- Closes an opening in the side of a machine cabinet that holds drives and power supplies.
- The opening is 487.4 wide and 519 high, in 1.52 mm sheet. The door may overlap it above and below by 10 mm at most.
- Service staff must be able to take the door right off, in a passage too narrow for it to swing.
- Two snap-in latches hold it. Each needs a cut-out 26 wide and 41 high, centred 29 below the opening's top edge. Their bolts catch behind that edge.
- The electrics need cooling air, but fingers must stay out.
- Some doors are earthed by an M4 stud, which must be out of sight.
- Lint settles on everything.
- Four per machine, 600 a year.

With no room to swing, the door lifts off. It is a 485 x 535 mm leaf of 1.21 mm DC01, laser cut, with a 16 mm flange folded back along each side. It weighs about 2.5 kg.

The foot of each flange is a hook that drops 7 mm behind the opening's lower edge. With both bolts drawn, the top tips out about 10 mm, until the latches are clear of the opening; the hooks have 0.8 mm of play behind the sheet, enough for some 50 mm. Raising the door 9 mm then frees it, and the flanges end 10 mm below the opening's top edge to allow that. The leaf overlaps the opening by 8 mm above and below, and 1.2 mm gaps remain at the sides.

The latches sit 145 mm either side of the middle. Two rows of 38 slots low down let in air. Each slot is 4 x 25 mm, too narrow for a finger, and together they open 7,600 mm². One flange has a 4 mm hole for the earth stud, hidden once the door is on. Powder coat finishes it.

The model, in FreeCAD:

```python
"""End door. z = 0 is the leaf's foot, 8 below the opening's lower edge; y = 0 is the cabinet's outer face, with -y outside."""

import FreeCAD as App
import Part
from FreeCAD import Vector

DOOR_T = 1.21
SKIN = 1.52
SIDES = (-1, 1)  # left, right
DOOR_LAP = 8
DOOR_LIFT = 9
DOOR_FLANGE = 16
DOOR_STUD = (9.5, 120)  # earth stud in a side door's flange
LATCH_W, LATCH_H, LATCH_DROP = 26, 41, 37
VENT_W, VENT_PITCH, VENT_ROWS = 4, 10, (65, 103)


def block(xs, ys, zs):
    return Part.makeBox(abs(xs[1] - xs[0]), abs(ys[1] - ys[0]), abs(zs[1] - zs[0]), Vector(min(xs), min(ys), min(zs)))


def windows(centres, size, start, end):
    w, h = size
    return [block((x - w / 2, x + w / 2), (start, end), (z - h / 2, z + h / 2)) for x, z in centres]


def bent(line, t, start, end, radius=None):
    """Sheet t thick, folded along the line with that inside radius; the metal lies to the line's left."""
    radius = radius or t
    points = [Vector(x, y, start) for x, y in line]
    ways = [(b - a).normalize() for a, b in zip(points, points[1:])]
    lefts = [Vector(-w.y, w.x, 0) for w in [ways[0], *ways, ways[-1]]]
    other = [p + (a + b) * (t / (1 + a.dot(b))) for p, a, b in zip(points, lefts, lefts[1:])]
    profile = Part.makePolygon(points + other[::-1] + points[:1])
    sheet = Part.Face(profile).extrude(Vector(0, 0, end - start))
    for k in range(1, len(points) - 1):
        outer, inner = (points[k], other[k]) if ways[k - 1].cross(ways[k]).z > 0 else (other[k], points[k])
        for corner, r in ((inner, radius), (outer, radius + t)):
            middle = Vector(corner.x, corner.y, (start + end) / 2)
            fold = [e for e in sheet.Edges if e.CenterOfMass.distanceToPoint(middle) < 0.01]
            sheet = sheet.makeFillet(r, fold)
    return sheet


width, height, latch, vent_l, vent_h = 485, 535, 145, 370, 25
half, top = width / 2, height - DOOR_LAP - DOOR_LIFT - 1

door = bent([(-half, DOOR_FLANGE), (-half, -DOOR_T), (half, -DOOR_T), (half, DOOR_FLANGE)], DOOR_T, DOOR_LAP, top)
panel = block((2 * DOOR_T - half, half - 2 * DOOR_T), (-DOOR_T, 0), (0, height))
feet = [block((s * half, s * (half - DOOR_T)), (SKIN + 0.8, DOOR_FLANGE), (1, DOOR_LAP)) for s in SIDES]
door = door.multiFuse([panel] + feet).removeSplitter()

cuts = windows([(x, height - LATCH_DROP) for x in (-latch, latch)], (LATCH_W, LATCH_H), -5, 5)
count = vent_l // VENT_PITCH + 1
vents = [(VENT_PITCH * (i - (count - 1) / 2), z) for z in VENT_ROWS for i in range(count)]
cuts += windows(vents, (VENT_W, vent_h), -5, 5)
cuts.append(Part.makeCylinder(4 / 2, 10, Vector(half - 5, *DOOR_STUD), Vector(1, 0, 0)))

result = door.cut(Part.makeCompound(cuts)).removeSplitter()
Part.show(result)
```
